- Grip of a hand-held dispenser. The thumb presses a top button with 30 N, and the fingers react it here.
- Datum: syringe axis; heights above the nozzle's tip; X backward.
- Inside: a frame 18 mm wide, X −8.3 to 15.2, top at 300.8, with holes for 2.2 mm tapping screws at X 9, Y ±5.5. Behind it a 13 mm wide link reaches X 18.5 and rises to 295.5, where its rear edge is bevelled to X 17.2.
- Below: the neck's spigot, 21.4 mm wide, X −10.7 to 19.7, up to 212. The outer seam curves from 194 in front to 202 behind.
- Top: a 32.6 mm setting ring rests at 304.5; its 12.6 mm journal reaches down to 300.8.
- Back: a 12 x 11 mm knob at 238 rises 52 mm and stops here, pulled with 30 N. A 19 mm tag sits at 219.5.
- Front: a 10.6 x 15.8 mm pane at 262, a range label at 239.6, and a selector sliding from 223 to 212.
- Wiped with 70% ethanol. 10,000 a year.

The fingers need something to pull against, so two hooks stand out in front, the upper one 31.5 mm from the axis. Their undersides rest on the fingers when the thumb presses. Both are cored out to avoid thick lumps that would sink. Thirteen shallow slanted grooves on each side help the grip.

I mould it in PVDF, which stands ethanol and is stiffer than polypropylene. The mould splits on the middle plane. One long core with 0.55° draft draws out downward and leaves a room that is round in front and square behind, for frame and link. Slides form the front windows, the knob's channel and the tag's dovetail.

The roof is 3.7 mm thick, from the frame's top to the ring's face. It holds a 12.8 mm bore for the journal and two counterbored screw holes, which the ring hides. The knob's slot is 6 mm wide and ends at 296, exactly where the knob's upper edge arrives after 52 mm.

The model, in build123d:

```python
"""Handle."""

from functools import cache
from math import cos, radians, sin
from build123d import *

DRAFT = 0.55
PLAY = 0.2
STROKE, PRIME = 50, 2  # the rated filling, and the spare that is purged first
FILL = STROKE + PRIME
OVERTRAVEL = 0.6  # left under the knob when the piston lands on the barrel's floor
CEILING_Z = 300.8
TOP_Z = 304.5
SEAM = [(-14, 194.2), (5, 199), (24, 201.8)]
ROOM_Z, ROOM_R, ROOM_REAR = 190, 10.7, 19.7
CHANNEL_X, CHANNEL_HALF, SLOT_HALF = 20.8, 6.5, 3
KNOB_Z, KNOB_L = 238, 12
TAG_Z, TAG_L, TAG_HEAD = 219.5, 19, 2
DOVETAIL, TAG_BUMP = [(4.9, 0), (4.9, 0.2), (4.3, 0.75)], [(7.7, 0), (8.2, -0.3), (8.4, -0.3), (8.9, 0)]
WINDOW_Z = 262
WINDOW_L = 16
WINDOW_W = 10.8
LABEL_Z = 239.6
SELECTOR_X = -11.2
SELECTOR_Z = 223
SELECTOR_L = 5
SELECTOR_STEP = 5.5
RIBS, RIB_Z, RIB_PITCH, RIB_SLANT = 13, 209.3, 4.5, 10
RING_R = 16.3
JOURNAL_R = 6.3
HANDLE_SKIN = [
    [(12.3, 12.4, 21.8, 12, 0, 2, (191, 191, 191, 191)), (12.4, 12.4, 22, 12, 0, 2, (206, 206, 206, 206.5))],
    [(12.4, 12.4, 22, 12, 0.5, 2, (206.5, 206.5, 206.5, 207.2))],
    [(12.8, 12.4, 22.8, 12, 0.5, 2, (267.5, 266.5, 265.5, 265))],
    [(13.8, 12.5, 22.8, 12, 0.5, 2, (270.5, 269.3, 267.5, 266.5)), (19.5, 12.55, 22.85, 12, 0.5, 1.9, (272.6, 270.5, 268.1, 268)),
     (27.9, 12.6, 22.9, 12, 0.5, 1.8, (275, 271.8, 268.6, 270))],
    [(27.9, 12.6, 23, 12, 0.5, 1.8, (276.5, 276, 280.5, 279))],
    [(20.5, 12.55, 23, 12, 0.5, 1.9, (277.6, 277.7, 281.6, 280)), (15.1, 12.45, 23.05, 12, 0.5, 2, (281.3, 281.4, 283.6, 281.5)),
     (13, 12.4, 23.1, 12, 0.5, 2, (288.5, 288, 287.6, 284)), (14.4, 12.45, 23.1, 12, 0.5, 2, (295.5, 294.2, 292.6, 286.5)),
     (18.2, 12.9, 23.15, 12, 0.4, 1.9, (300.2, 298.6, 296.2, 288.7)), (24.2, 13.6, 23.2, 12, 0.2, 1.8, (303.3, 301.7, 298.2, 290.4)),
     (31.5, 14.5, 23.2, 12, 0, 1.7, (306.5, 304, 299.5, 291.6))],
    [(31.5, 14.5, 23.2, 12, 0, 1.7, (315, 315, 315, 315))]]
CHEEK_X = 9
BOSS_Y = 5.5
SCREW_Z = 302.5
SCREW_HOLE = 2.4
CUT = Mode.SUBTRACT


def turned(*points):
    """A solid of revolution about Z from (radius, height) corners."""
    with BuildPart() as solid:
        with BuildSketch(Plane.XZ):
            Polygon(*points, align=None)
        revolve(axis=Axis.Z)
    return solid.part


def prism(plane, points, half, taper=0):
    """An outline drawn out to both sides of its plane."""
    with BuildPart() as solid:
        with BuildSketch():
            Polygon(*points, align=None)
        extrude(amount=half, taper=taper)
        mirror(about=Plane.XY)
    return plane * solid.part


def block(x, y, z):
    """A box between limits; a single y stands for both sides."""
    y = y if isinstance(y, tuple) else (-y, y)
    return Solid.make_box(x[1] - x[0], y[1] - y[0], z[1] - z[0], Plane((x[0], y[0], z[0])))


def whole(half):
    """An outline from the corners on one side of its first axis."""
    return half + [(u, -v) for u, v in half[::-1]]


def outline(nose, half, rear, rear_half, dip, full, heights, inset=0):
    """One section of a skin: a round or pointed nose, two sides and a crowned back."""
    z_nose, z_half, z_axis, z_rear = heights
    side = []
    for angle in range(0, 91, 15):
        c, s = cos(radians(angle)), sin(radians(angle))
        u, v = (k / (c ** full + s ** full) ** (1 / full) for k in (c, s))
        side.append(((inset - nose) * u, (half - inset) * v, z_axis * (1 - u) * (1 - 2 * u) + z_half * 4 * u * (1 - u) + z_nose * u * (2 * u - 1)))
    for u, sunk, corner in (0.2, 0.2, 0), (0.45, 0.55, 0), (0.68, 0.85, 0), (0.83, 1, 0), (0.915, 0.1, 0), (0.965, 0, 0.55), (0.985, 0, 1.9):
        side.append((rear * u, half + (rear_half - half) * u * u - dip * sunk - corner - inset, z_axis + (z_rear - z_axis) * u ** 1.7))
    points = [(x, -y, z) for x, y, z in side[:0:-1]] + side
    return Wire([Edge.make_spline(points, parameters=list(range(len(points)))), Edge.make_spline([points[-1], (rear, 0, z_rear), points[0]])])


def skin(runs):
    """A solid through runs of sections, each starting where the one before ends."""
    faces, last = [], []
    for run in runs:
        wires = last + [outline(*row) for row in run]
        faces += Shell.make_loft(wires).faces()
        last = wires[-1:]
    return Solid(Shell([Face(outline(*runs[0][0])), *faces, Face(last[0])])).fix()


def tunnel(radius, rear, corner, start, end):
    """A drafted core, round in front and square behind."""
    with BuildPart() as core:
        with BuildSketch(Plane.XY.offset(start)) as plan:
            Circle(radius)
            Rectangle(rear, 2 * radius, align=(Align.MIN, Align.CENTER))
            fillet(plan.vertices().group_by(Axis.X)[-1], corner)
        extrude(amount=end - start, taper=DRAFT)
    return core.part


@cache
def below_seam():
    with BuildPart() as below:
        with BuildSketch(Plane.XZ):
            with BuildLine():
                ThreePointArc(*SEAM)
                Polyline(SEAM[-1], (70, SEAM[-1][1]), (70, 80), (-70, 80), (-70, SEAM[0][1]), SEAM[0])
            make_face()
        extrude(amount=60, both=True)
    return below.part


@cache
def handle_room():
    with BuildPart() as room:
        add(tunnel(ROOM_R, ROOM_REAR, 3, ROOM_Z, CEILING_Z))
        split(bisect_by=Plane((13.2, 0, CEILING_Z), z_dir=(6, 0, 5)), keep=Keep.BOTTOM)
    return room.part


@cache
def front_openings():
    """Counter window, bevelled range window and selector slot."""
    window = (WINDOW_Z - WINDOW_L / 2, WINDOW_Z + WINDOW_L / 2)
    slot = (SELECTOR_Z - 2 * SELECTOR_STEP - SELECTOR_L / 2 - 0.08, SELECTOR_Z + SELECTOR_L / 2 + 0.08)
    with BuildPart() as openings:
        with BuildSketch(Plane.YZ.offset(-13)):
            with Locations((0, LABEL_Z)):
                Rectangle(15.4, 8)
        extrude(amount=4.8, taper=30)
        extrude(openings.faces().sort_by(Axis.X)[0], amount=50)
        add(block((-63, -8), WINDOW_W / 2, window))
        add([block((-63, SELECTOR_X), 4, slot), block((-63, -8), 2.2, slot)])
    return openings.part


@cache
def rear_openings():
    """The knob's channel and slot, and the dimple that the tag clicks into."""
    with BuildPart() as openings:
        add(block((CHANNEL_X, 60), CHANNEL_HALF, (TAG_Z + TAG_L / 2 - TAG_HEAD, 297)))
        add(block((18, 60), SLOT_HALF, (KNOB_Z - KNOB_L / 2 - OVERTRAVEL, KNOB_Z + KNOB_L / 2 + FILL)))
        add(prism(Plane.XZ, [(CHANNEL_X + depth, TAG_Z + up) for up, depth in TAG_BUMP], 2.3))
    return openings.part


def tag_seat():  # a dovetail, open to the channel above it
    end = TAG_L / 2 - TAG_HEAD / 2
    half = [(CHANNEL_X + x, y + 0.1) for y, x in DOVETAIL + [(DOVETAIL[-1][0], 40)]]
    return prism(Plane.XY.offset(TAG_Z - TAG_HEAD / 2), whole(half), end)


@cache
def above_handle():
    """What shapes the top: the hook's slope, the ring's recess and the falling back."""
    with BuildPart() as above:
        add(prism(Plane.XZ, [(-35, 310.4), (-31.7, 310.4), (-31.2, 311.2), (-30.2, 311.5), (-11.2, 309.3), (-9, TOP_Z), (13, TOP_Z), (25, 290.3), (25, 350), (-35, 350)], 20))
        add(turned((0, TOP_Z), (RING_R + 0.4, TOP_Z), (RING_R + 0.8, 316), (0, 316)))
        add(turned((11.5, TOP_Z), (11.7, 298.5), (12.8, 298.5), (16, 302), (16.2, TOP_Z)) & block((-20, 0), 7.5, (290, 310)))  # coring
    return above.part


def hook_cores():  # hollow the upper hook from behind the ring and the lower one from below
    with BuildPart() as lower:
        with BuildSketch():
            Ellipse(24, 10.6)
            split(bisect_by=Plane.YZ, keep=Keep.BOTTOM)
        extrude(amount=TOP_Z)
        add(turned((13, 170), (13, 269), (13.2, 278.5), (14, 278.5), (17, 275.6), (25, 274.6), (25, 170)), mode=Mode.INTERSECT)
    with BuildPart() as upper:
        add(prism(Plane.XZ, [(-27, 306.6), (-17.5, TOP_Z), (60, TOP_Z), (60, 308.2), (-16, 308.2), (-27, 308)], 10))
        add(prism(Plane.XY.offset(TOP_Z), [(-27, -4), (-16, -9), (60, -9), (60, 9), (-16, 9), (-27, 4)], 10), mode=Mode.INTERSECT)
    return [upper.part, lower.part]


waist = skin([[(12.8, 12.4, 22.6, 12, 0.5, 2, (z,) * 4, inset) for z, inset in run] for run in ([(-1.6, -0.25), (0.3, 0.4)], [(1, -0.25)])])
ribs = [Pos(0, 0, RIB_Z + i * RIB_PITCH) * Rot(0, -RIB_SLANT, 0) * (block((-8.5, min(19, 21.3 - 2 * i)), 15, (-1.5, 0.96)) - waist) for i in range(RIBS)]
with BuildPart() as handle:
    add(skin(HANDLE_SKIN))
    for tool in ribs, below_seam(), above_handle():
        add(tool, mode=CUT)
    for side in 1, -1:  # facets beside the falling back
        split(bisect_by=Plane((6.5, side * 14.4, TOP_Z), z_dir=(2, side * 3, 2)), keep=Keep.BOTTOM)
    with Locations((-1, 20, 310), (-1, -20, 310)):  # finger scoops under the ring
        Sphere(11, mode=CUT)
    for tool in handle_room(), front_openings(), rear_openings(), tag_seat(), hook_cores():
        add(tool, mode=CUT)
    with Locations((0, 0, TOP_Z)):
        Hole(JOURNAL_R + PLAY / 2, 5)
        with Locations((CHEEK_X, BOSS_Y), (CHEEK_X, -BOSS_Y)):  # frame screws
            CounterBoreHole(SCREW_HOLE / 2, 2.3, TOP_Z - SCREW_Z, 5)

result = handle.part
```
